- The cross pin of a spring guide that slides between two side plates.
- Datum: the middle of the pin. Everything is the same on both sides.
- Guide: aluminium, 14 mm wide, with a 4.98 mm reamed hole.
- Next, outward: a steel roller, 4.7 mm long with a 5.04 mm bore, then a loose sleeve, 5.45 mm long with a 5.1 mm bore. Both must stay free to turn.
- At the end: a plastic shoe, 2.6 mm thick with a 3.9 mm bore, which runs in a groove in the side plate. The groove's floor is 20.1 mm from the datum.
- Load on each side: up to 353 N at the roller.
- Greased, enclosed, 50,000 strokes.
- 40 a year.

Rollers turn straight on this pin, so its surface has to be hard and round. It is turned from 100Cr6, hardened and ground.

The shank is 5 mm, a light press in the guide and a running fit in the rollers. The roller's load acts 2.4 mm outside the guide, so 353 × 2.4 = 850 N mm on a 12.3 mm³ section gives about 70 MPa. Guide and rollers set the diameter, and it has strength to spare.

The ends step down to 4 mm stubs. Each shoe is pressed on until it meets the shoulder, which lies 17.3 mm from the middle. Roller and sleeve then have 10.3 mm for their 10.15, and can't be clamped however hard the shoe is pushed. This is why the shoulders are ground to length as well.

The stubs are 2.3 mm long, shorter than the shoes, so steel never touches the groove's floor. The shoes keep 0.2 mm to it on each side. Small chamfers lead the shoes on.

The shank has a lead-in too: a 0.1 mm chamfer at each shoulder, which brings its edge down to 4.8 mm. A sharp edge would be 0.02 mm larger than the guide's 4.98 mm hole, and would shave it as the pin is pressed in. The chamfer still leaves each shoe a shoulder 0.4 mm wide.

The model, in FreeCAD:

```python
"""Follower pin."""

import FreeCAD as App
import Part
from FreeCAD import Vector

PIN_D = 5
CAM_ROLLER_W = 4.9
ROLLER_SHIM = (6, 12, 0.2)
FOLLOWER_HALF = 7.1
ROLLER_GAP = 0.05
PIN_SHOULDER = FOLLOWER_HALF + 2 * CAM_ROLLER_W + ROLLER_SHIM[2] + 4 * ROLLER_GAP
PIN_STUB = (4, 2.3)
LEAD_IN = 0.3
SHANK_EDGE = 0.1  # leads the shank into the guide's hole


def turned_piece(profile):
    """A piece of revolution about z from corners (diameter, z)."""
    points = [Vector(d / 2, 0, z) for d, z in profile]
    face = Part.Face(Part.makePolygon(points + points[:1]))
    return face.revolve(Vector(0, 0, 0), Vector(0, 0, 1), 360)


def stepped_pin(d, stub):
    """Half of a pin's profile, from its shoulder out to its end."""
    end = PIN_SHOULDER + stub[1]
    return [(d, PIN_SHOULDER - SHANK_EDGE), (d - 2 * SHANK_EDGE, PIN_SHOULDER), (stub[0], PIN_SHOULDER), (stub[0], end - LEAD_IN), (stub[0] - 2 * LEAD_IN, end), (0, end)]


half = stepped_pin(PIN_D, PIN_STUB)

result = turned_piece([(d, -z) for d, z in reversed(half)] + half)
Part.show(result)
```
